Three posts guide a sliding latch plate under a heated shaker carrier and keep it from falling. 4,500 a year.
- Seat: flat aluminium with a blind M3 thread, 6.5 mm deep.
- Latch plate: stainless, 3 mm thick, must slide freely beneath the seat through 3.8 mm. Its slots are 7.2 mm wide at two posts and 7.6 mm at the third.
- Sideways load: 35 N on each of two posts while the latch is released.
- End stop: the slots' ends meet the posts after the 3.8 mm. If the release lever is forced with 80 N, one post takes about 270 N sideways.
- Downward load from the latched plate: about 55 N, mostly on two posts.
- Room: at most 5.5 mm below the seat, including the screw, because the shaker's platform swings past.
- Up to 100 °C; greased, but the grease may wear away.

Stainless sliding on stainless tends to gall once grease is gone, so the posts are phosphor bronze. They are turned from bar with flange and countersink cut from one end, then parted off.

The shank is 7 mm in diameter, 0.2 mm less than the guiding slots, and 3.3 mm high, which gives the 3 mm plate 0.3 mm of play. Clamping the screw therefore never clamps the plate.

As an end stop, the shank bears 270 N over 7 × 3 mm, or 13 N/mm², which is light for bronze. The push acts 1.8 mm below the seat, so a clamping force of 270 × 1.8 / 3.5 = 140 N keeps the post from tipping; a tightened M3 screw gives several times that. Even if the screw took the whole push in shear, its 5 mm² would see only 54 N/mm².

An 11 mm flange carries the plate's downward pull. It overlaps the slot's edge by 1.9 mm on each side, or 1.7 mm at the wide slot. It is 1.8 mm thick, so the whole post ends 5.1 mm below the seat. A 90° countersink, 6.72 mm wide, takes the M3 head flush and keeps it out of the platform's way.

The part in build123d (millimetres):

```python
"""Guide bush. Guides the slide, and holds it up by its flange; origin on its seat."""

from build123d import *

M3_CLEAR = 3.4
M3_SINK = 6.72
SLIDE_T = 3
SLIDE_PLAY = 0.3
BUSH_D, BUSH_FLANGE_D, BUSH_FLANGE_T = 7, 11, 1.8
BUSH_H = SLIDE_T + SLIDE_PLAY
LOW = (Align.CENTER, Align.CENTER, Align.MIN)

with BuildPart() as bush:
    Cylinder(BUSH_D / 2, BUSH_H, align=(Align.CENTER, Align.CENTER, Align.MAX))
    with Locations(Location((0, 0, -BUSH_H - BUSH_FLANGE_T))):
        Cylinder(BUSH_FLANGE_D / 2, BUSH_FLANGE_T, align=LOW)
    with Locations(Location((0, 0, -BUSH_H - BUSH_FLANGE_T), (180, 0, 0))):
        CounterSinkHole(M3_CLEAR / 2, M3_SINK / 2, counter_sink_angle=90)

result = bush.part
```
